- Closes the lower end of an upright slide on a bench robot, and steadies the free end of its ball screw.
- Datum: body's lower end face y = 0 (up positive), centreline x = 0, body's back z = 0.
- The body is a channel 96 × 55, with M4 threads at (x, z) = (±43, 51) and (±34, 4).
- Bearing 19 × 6 on the screw at (20, 29), from y = −0.5 to −6.5. It must be free to move lengthwise.
- The front cover, 77 wide with its top at z = 71, rests at z = 65; M3 screws at x = ±15, y = 4.3. A leaning hand puts up to 100 N on this end.
- Passing carriage: legs at x = ±40 to ±53, above z = 58; front plate at z = 74; a crossbar from z = 55.5 to 63.5 that stops at y = 11, or 8 with its buffers squeezed.
- 300 a year.

The bearing needs a true bore and the carriage leaves little room, so I mill the cap from 6061-T6 plate in two set-ups, with a jig for the lug's threads.

It is 10 mm thick. The bearing's seat is 7.5 deep, which leaves a 2.5 mm floor and 1 mm below the bearing for the screw to grow.

The outline follows the carriage. The shoulders end at z = 56.3, 1.7 under the legs. Above them the cap narrows to 77 mm, 1.5 from each leg, and rises to 71.3, just proud of the cover's front face.

A lug reaches 8 mm up over the channel and holds the cover's two M3 screws in 9.5 mm of thread. It can't be longer, because the crossbar comes to y = 8 when the buffers are squeezed. The two front body screws sink into counterbores.

The model, in FreeCAD:

```python
"""Bottom cap."""

import FreeCAD as App
import Part
from FreeCAD import Vector

CLEAR = {3: 3.4, 4: 4.5, 5: 5.5, 6: 6.6, 8: 9.0}
COUNTERBORE = {3: (6.2, 3.3), 4: (7.6, 4.3), 5: (9.8, 5.3)}
LEAD_IN = 0.5
UP = Vector(0, 0, 1)
HANDS = (-1, 1)
CHANNEL_HALF = 48
CHANNEL_H = 55
PORTS = [(-43, 51), (43, 51)]
FLOOR_HOLES = [(-34, 4), (34, 4)]
RAIL_Z = 39.5
BLOCK_H = 16
CARRIAGE_Z = RAIL_Z + BLOCK_H
COVER_HALF, COVER_FLAT, COVER_Z, COVER_BACK, COVER_SCREW = 38.5, 28, 71, 65, 15
Z_HALF = 140
Z_CAP_T = 10
Z_LUG = 8
Z_COVER_SCREW = 135.7
SCREW_X = 20
SCREW_Z = 29
FLOATING_SEAT = (19, 7.5)


def on_y(points, y):
    return [Vector(x, y, z) for x, z in points]


def block(x, y, z):
    """A box between two values of x, y and z."""
    size = [abs(b - a) for a, b in (x, y, z)]
    return Part.makeBox(*size, Vector(min(x), min(y), min(z)))


def both_sides(half):
    """The corners of an outline that is symmetric about x = 0."""
    return [*half, *((-x, z) for x, z in reversed(half))]


def drill(solid, d, depth, points, out=UP):
    for p in points:
        solid = solid.cut(Part.makeCylinder(d / 2, depth, p, -out))
    return solid


def counterbore(solid, d, depth, points, out=UP):
    head, sunk = COUNTERBORE[d]
    solid = drill(solid, head, sunk, points, out)
    return drill(solid, CLEAR[d], depth - sunk, [p - out * sunk for p in points], out)


def bore(solid, d, depth, points, out=UP):
    """An H7 seat with its lead-in."""
    for p in points:
        solid = solid.cut(Part.makeCone(d / 2 + LEAD_IN, d / 2, LEAD_IN, p, -out))
    return drill(solid, d, depth - LEAD_IN, [p - out * LEAD_IN for p in points], out)


end = -1

half, inward = CHANNEL_HALF, Vector(0, -end, 0)
corners = on_y(both_sides([(half - 3, 0), (half, 3), (half, CHANNEL_H - 1.7), (half - 3, CHANNEL_H + 1.3),
                           (COVER_HALF, CHANNEL_H + 1.3), (COVER_HALF, COVER_Z - 3.7),
                           (COVER_FLAT, COVER_Z + 0.3)]), 0)
cap = Part.Face(Part.makePolygon(corners + corners[:1])).extrude(Vector(0, end * Z_CAP_T, 0))
inner = [Vector(h * COVER_HALF, end * Z_CAP_T / 2, CHANNEL_H + 1.3) for h in HANDS]
cap = cap.makeFillet(2.1, [e for e in cap.Edges
                           if any(e.CenterOfMass.distanceToPoint(p) < 0.01 for p in inner)])

lug = block((-COVER_SCREW - 6, COVER_SCREW + 6), (0, -end * Z_LUG), (CARRIAGE_Z, COVER_BACK))
cap = cap.fuse(lug).removeSplitter()
cap = drill(cap, 3, COVER_BACK - CARRIAGE_Z,
            [Vector(h * COVER_SCREW, -end * (Z_HALF - Z_COVER_SCREW), COVER_BACK) for h in HANDS])
cap = counterbore(cap, 4, Z_CAP_T, on_y(PORTS, end * Z_CAP_T), Vector(0, end, 0))
cap = drill(cap, CLEAR[4], Z_CAP_T, on_y(FLOOR_HOLES, 0), inward)
cap = bore(cap, *FLOATING_SEAT, [Vector(SCREW_X, 0, SCREW_Z)], inward)  # the 626 bearing floats here

result = cap
Part.show(result)
```
